In a mini centrifuge the motor hangs from this piece, which floats on rubber and sways up to 1.7 mm sideways inside a round housing 63 mm across. With the motor's axis as datum, the motor has a centring boss 10 mm wide and 2 mm high and two M2.5 threads, 3 mm deep, at 8 mm on either side, for screws 5 mm long. Rubber mounts sit at 22 mm radius, at 60, 180 and 300 degrees, one entering from each face with a neck 11.8 mm wide and 1.2 mm long that must be gripped; a 12 mm washer below each must be unable to pass through. The floating mass is about 0.2 kg, hands push on the rotor above, and 3,000 are needed yearly.

Thickness follows from the neighbours. Two rubber necks of 1.2 mm meet in each hole, so 2.5 mm takes both without their touching, and it leaves 2.5 mm of each motor screw in the 3 mm thread.

The mount holes are 11.4 mm: 0.4 mm tight on the necks, and narrower than the 12 mm washers, which therefore hold the drive captive. At 59 mm across, the disc keeps a 1.8 mm web outside these holes and 2 mm of air to the housing, more than the sway. The central 10.3 mm hole centres the motor by its boss.

Mild steel sheet is stiff and cheap, and a flat disc with round holes needs only laser cutting. Even the smallest hole, 2.8 mm, is wider than the sheet is thick. Tumbling takes off the burrs that would cut the rubber, and zinc plating stops rust.

The part in CadQuery (millimetres):

```python
"""Motor plate."""

from math import cos, radians, sin
import cadquery as cq

MOTOR_SCREW_X = 8
PLATE_D, PLATE_T, BOSS_HOLE, MOTOR_SCREW_HOLE = 59, 2.5, 10.3, 2.8
MOUNT_R = 22
MOUNTS = [(MOUNT_R * cos(radians(a)), MOUNT_R * sin(radians(a))) for a in (60, 180, 300)]
ISOLATOR_NECK = 11.8
MOUNT_HOLE = ISOLATOR_NECK - 0.4  # 0.4 mm tight, to grip the necks of the rubber mounts

plate = (
    cq.Workplane("XY")
    .circle(PLATE_D / 2)
    .circle(BOSS_HOLE / 2)
    .pushPoints([(x, 0) for x in (-MOTOR_SCREW_X, MOTOR_SCREW_X)])
    .circle(MOTOR_SCREW_HOLE / 2)
    .pushPoints(MOUNTS)
    .circle(MOUNT_HOLE / 2)
    .extrude(PLATE_T)
)

result = plate
```
